In a syringe pump's carriage, a half nut presses down on a greased 8 mm lead screw from above. Something must back the screw from below, or it bends away and the thread jumps. That is the part wanted here, 500 a year.

The carriage has an 11 mm bore around the screw. From the half nut's centreline, it runs 9.5 mm one way and 16 mm the other. The half nut is a round plunger of 11.96 mm that crosses the bore from above; its foot comes to 1.7 mm above the screw's axis. An M3 set screw enters from below, 4 mm from the centreline, and reaches 4.5 mm short of the axis.

The nut pushes the screw down with up to 135 N at stall. Under load the carriage tilts on its guides by an estimated 7 mrad, and the screw must not be made to resist that. The screw turns at up to 180 rpm.

If a long bush sat tight in the carriage, the screw would fight every tilt. So this one rocks. Only a 3 mm band in the middle, 10.96 mm across, bears in the 11 mm bore; the rest is relieved to 10.4 mm. The band's 0.04 mm of play over 3 mm allows about 13 mrad, against the expected 7. The 135 N gives some 4 MPa on it.

Phosphor bronze runs well on a greased steel thread. The bore is 8.1 mm and the length 18.6 mm, which just fits the shorter 9.5 mm side and spreads the load over many thread crests.

A milled window, 12.6 mm long, lets the half nut in with 0.3 mm at each end. Its floor is 0.6 mm above the axis, 1.1 below the nut's foot. Opposite it, a 3.4 mm hole fits loosely over the set screw, which keeps the window facing up without stopping the rocking.

CAD program (build123d, mm):

```python
"""Screw bush. Backs the screw against the half nut, which comes in through the window on +x. It bears on the pusher only by the narrow band
under the nut, so it lies along the screw however the pusher tilts, and the guide rods carry the tipping moment"""

from math import radians, tan
from build123d import *

CLEAR_3 = 3.4
MOUTH = 0.3
BACKING_D = 10.4
BACKING_BORE = 8.1
BACKING_L = 18.6
BACKING_BAND, NUT_WINDOW = (10.96, 3), (12.6, 0.6)  # the band that it rocks on; the window's length, and its floor above the axis
BACKING_KEY_X = 4  # a set screw, flush with the pusher's underside, stands loosely in a hole of the bush
DOWN = (Align.CENTER, Align.CENTER, Align.MAX)
RIGHT = (1, 0, 0)


def facing(at, way):
    return Location(Plane(at, z_dir=way))


def holes(spots, way, d, depth, point=False, mouth=0):
    """Holes from spots on a face that looks toward way, with the drill's point and a lead-in."""
    with Locations(*[facing(at, way) for at in spots]):
        Cylinder(d / 2, depth, align=DOWN, mode=Mode.SUBTRACT)
        if mouth:
            Cone(d / 2, d / 2 + mouth, mouth, align=DOWN, mode=Mode.SUBTRACT)
        if point:
            with Locations((0, 0, -depth)):
                Cone(0, d / 2, d / 2 / tan(radians(70)), align=DOWN, mode=Mode.SUBTRACT)


BACKING_END, BAND_RISE = BACKING_L / 2, (BACKING_BAND[0] - BACKING_D) / 2
BACKING_HALF = [(BACKING_BORE / 2, BACKING_END - MOUTH), (BACKING_BORE / 2 + MOUTH, BACKING_END), (BACKING_D / 2 - MOUTH, BACKING_END),
                (BACKING_D / 2, BACKING_END - MOUTH), (BACKING_D / 2, BACKING_BAND[1] / 2 + BAND_RISE), (BACKING_BAND[0] / 2, BACKING_BAND[1] / 2)]

with BuildPart() as bush:
    with BuildSketch(Plane.XZ):
        Polygon(*BACKING_HALF, *[(r, -z) for r, z in BACKING_HALF[::-1]], align=None)
    revolve(axis=Axis.Z)
    with Locations((NUT_WINDOW[1], 0, 0)):
        Box(BACKING_D, 2 * BACKING_D, NUT_WINDOW[0], align=(Align.MIN, Align.CENTER, Align.CENTER), mode=Mode.SUBTRACT)
    holes([(0, 0, BACKING_KEY_X)], RIGHT, CLEAR_3, BACKING_D)

result = bush.part
```
